- Job: carry the output encoder's magnet ring, 34 mm outside, 20 mm bore and 1.2 mm thick, on a steel tube 19.99 mm across.
- Datum: the ring's seat, z rearward. A chip reads the ring across 0.4 mm, and that gap has to be set at assembly.
- Load: only its own and the ring's weight, at 30 rpm.
- Round it, a second carrier spins at 3,000 rpm. It has a 22.4 mm bore from z −4.2 to −1.5, then a 35.5 mm recess. The motor shaft ends at z −4.5.
- Dry indoor air, 1,500 a year.

With almost no load, the problem is setting the gap. A shoulder on the tube would add up the tolerances of every piece between tube and chip. So the hub slides on the tube, is set with a gauge and is bonded there. The bore is 20.03 mm, which leaves 0.02 mm a side for glue over a length of 4 mm.

It is turned from 6061. A sleeve of 21.6 mm runs inside the spinning carrier's bore with 0.4 mm of air. Its front end stops 0.5 mm short of the motor shaft. At the rear a flange, 34 mm across and 1 mm thick, backs the magnet ring fully. It clears the carrier's web by 0.5 mm and the recess by 0.75 mm a side.

Bore and sleeve are turned in one chucking. The ring's face is then cut with the hub held by that sleeve, so it is square to the bore. That alone doesn't make it square to the tube: 0.04 mm of play over the 3.7 mm of bore behind the lead-in lets the face lean by 0.37 mm across its 34 mm, against a gap of 0.4 mm. So the gauge has to bear flat on the face all round, square to the tube, and hold it there until the glue has set.

The part in CadQuery (millimetres):

```python
"""Encoder hub. Here z = 0 is the sleeve's front end, so the ring's seat, the brief's datum, lies at z = 4."""

import cadquery as cq

PILOT = 0.01  # mean play of an H7/js6 spigot, off its diameter
BOND = 0.04  # glue gap, on the diameter
EDGE = 0.3  # lead-in and broken edge
TUBE_D = 20
TUBE_FIT = TUBE_D - PILOT
OUTPUT_TRACK_D = 34
OUTPUT_TRACK_BORE = TUBE_FIT + BOND
BACKING_T = 1
ENCODER_HUB_D, ENCODER_HUB_L = 21.6, 4

result = (
    cq.Workplane("XY")
    .circle(ENCODER_HUB_D / 2)
    .extrude(ENCODER_HUB_L - BACKING_T)
    .faces(">Z")
    .workplane()
    .circle(OUTPUT_TRACK_D / 2)
    .extrude(BACKING_T)
    .faces(">Z")
    .workplane()
    .hole(OUTPUT_TRACK_BORE)
    .faces("<Z")
    .edges(cq.selectors.RadiusNthSelector(0))
    .chamfer(EDGE)
)
```
